Close the cable side of the robot's elbow against dust and hose water (IP65), and against knocks. The datum is the elbow axis on the arm's milled face, u forward, v up. The face's outline is four arcs joined by tangents: radius 62 about (0, 0), 300 about (215, -115), 47.5 about (-38, -138), and a hollow of 196 about (208, -155). There are M4 threads, 9 mm deep, at (56, 12), (-46.5, 33), (-76, -69), (-60, -174), (-5, -164) and (25, -72). The seal is a nitrile band 1.5 mm thick that wants 20 % squeeze, however hard the screws are pulled. It starts just inside the outline and passes inside the screws. Behind the face, a cable bracket stands 20 mm proud near (-12, -58), and the harness moves round it. Fitters take this off for service. 400 a year.

The shape is a shallow dish with a curved rim. At 400 a year I sand cast it in A356, with walls of about 3.5 mm, then face the rim, drill it and paint the outside. The lip stays bare, as it earths the cover.

To fix the squeeze, the rim seats metal to metal on an outer lip 1.5 mm wide. Behind the lip a rebate 1.2 mm deep takes the 1.5 mm band. The rim's side stands upright for its first 2 mm, so the lip keeps its width over the rebate's depth.

The crown is 31 mm high, which leaves about 7 mm inside over the bracket for the moving harness. Its edge has a 3 mm radius.

The six screws sit in cast scallops that open outward, so a straight key reaches them. Each has a 4.5 mm hole and a spot face 5 mm above the rim; an M4 x 12 screw then has 7 mm of thread.

The part in FreeCAD (millimetres):

```python
"""Far elbow cover."""

import math
import FreeCAD as App
import Part
from FreeCAD import Vector

# origin: the elbow axis, on the arm's milled face
STOCK = 2
COVER_WALL = 3.5
BLEND = 3  # cast radius
REBATE = 1.2
LIP = 1.5
COVER_RIM = 5
high, skirt, ledge, lug = 31, 2, 0.8, 5
rise, step = 12, 4
rim = [(0, 0, 62), (215, -115, 300), (-38, -138, 47.5), (208, -155, -196)]
crown = [(0, 0, 43), (334, -130, 400), (-39, -140, 28), (390, -232, -408)]
screws = [(56, 12, 12, 2, 6), (-46.5, 33, 145, 2, 6), (-76, -69, 171, 2, 6),
          (-60, -174, -121, 2, 6), (-5, -164, -38, 2, 6), (25, -72, -24, 2, 6)]
SCREW_POCKET, SPOT_FACE = 5.5, 0.5
CLEAR = {4: 4.5}
Y = Vector(0, 1, 0)


def polar(radius, angle, centre=(0, 0)):
    return centre[0] + radius * math.cos(math.radians(angle)), centre[1] + radius * math.sin(math.radians(angle))


def moved(chain, to, turn=0):
    """A chain or list of points, turned about its origin and then shifted."""
    return [(*polar(v, turn + 90, polar(u, turn, to)), *rest) for u, v, *rest in chain]


def inset(chain, distance):
    return [(u, v, r - distance) for u, v, r in chain]


def arcs(chain):
    """Start, middle and end of the arc that the outline runs along on each circle of a chain."""
    normals = [math.degrees(math.atan2(b[1] - a[1], b[0] - a[0]) - math.acos((a[2] - b[2]) / math.dist(a[:2], b[:2])))
               for a, b in zip(chain, chain[1:] + chain[:1])]
    out = []
    for (u, v, r), start, end in zip(chain, normals[-1:] + normals, normals):
        sweep = (end - start) % 360 if r > 0 else -((start - end) % 360)
        out.append([polar(r, start + sweep * share, (u, v)) for share in (0, 0.5, 1)])
    return out


def screw_pocket(u, v, way_out, flare):
    """The scallop that a cover screw sits in."""
    return moved([(0, 0, SCREW_POCKET), (12, -flare, SCREW_POCKET), (12, flare, SCREW_POCKET)], (u, v), way_out)


def contour(level, chain):
    """The closed wire round a chain of circles, at that y."""
    bends = [[Vector(u, level, v) for u, v in bend] for bend in arcs(chain)]
    edges = []
    for (start, middle, end), following in zip(bends, bends[1:] + bends[:1]):
        edges += [Part.Arc(start, middle, end).toShape(), Part.LineSegment(end, following[0]).toShape()]
    return Part.Wire(edges)


def tiers(*levels):
    """A ruled loft through (coordinate, chain) pairs."""
    return Part.makeLoft([contour(*level) for level in levels], True, True)


def prism(chain, start, end):
    return Part.Face(contour(start, chain)).extrude(Y * (end - start))


def scallops(floor, top, wall=0):
    """The cast pockets that the screws sit in, or with a wall the bosses behind them."""
    return [tiers((floor, inset(screw_pocket(*screw), -wall)), (top, inset(screw_pocket(*screw), -wall - lean)))
            for *screw, lean in screws]


def cover_skin():
    """A side cover as cast, its rim at y = 0 and its crown toward +y."""
    # a steep band begins above the gasket's rebate, so that the lip keeps its width
    skin = tiers((-STOCK, inset(rim, -0.1)), (skirt, rim), (rise, inset(rim, step)), (high, inset(crown, -ledge)))
    skin = skin.makeFillet(BLEND, [e for e in skin.Edges if e.CenterOfMass.y > high - 0.01])
    return skin.cut(scallops(lug + SPOT_FACE, high + 1))


def cover_room():
    room = tiers((-(STOCK + 1), inset(rim, COVER_RIM - 0.3)),
                 (rise - 1.5, inset(rim, max(COVER_RIM, step + COVER_WALL))),
                 (high - COVER_WALL - 1.5, inset(crown, 0.3)),
                 (high - COVER_WALL, inset(crown, 3.3)))
    return room.cut(scallops(-(STOCK + 2), high, COVER_WALL - 0.5))


cover = cover_skin().cut(cover_room())

# rim
cover = cover.cut(Part.makeBox(200, STOCK + 1, 300, Vector(-100, -(STOCK + 1), -200)))

# gasket rebate
cover = cover.cut(prism(inset(rim, LIP), 0, REBATE))

# cover screws
cover = cover.cut([Part.makeCylinder(CLEAR[4] / 2, lug + 1, Vector(u, 0, v), Y) for u, v, *_ in screws])

# seats of the screw heads
cover = cover.cut([Part.makeCylinder(9 / 2, SPOT_FACE, Vector(u, lug, v), Y) for u, v, *_ in screws])

result = cover
Part.show(result)
```
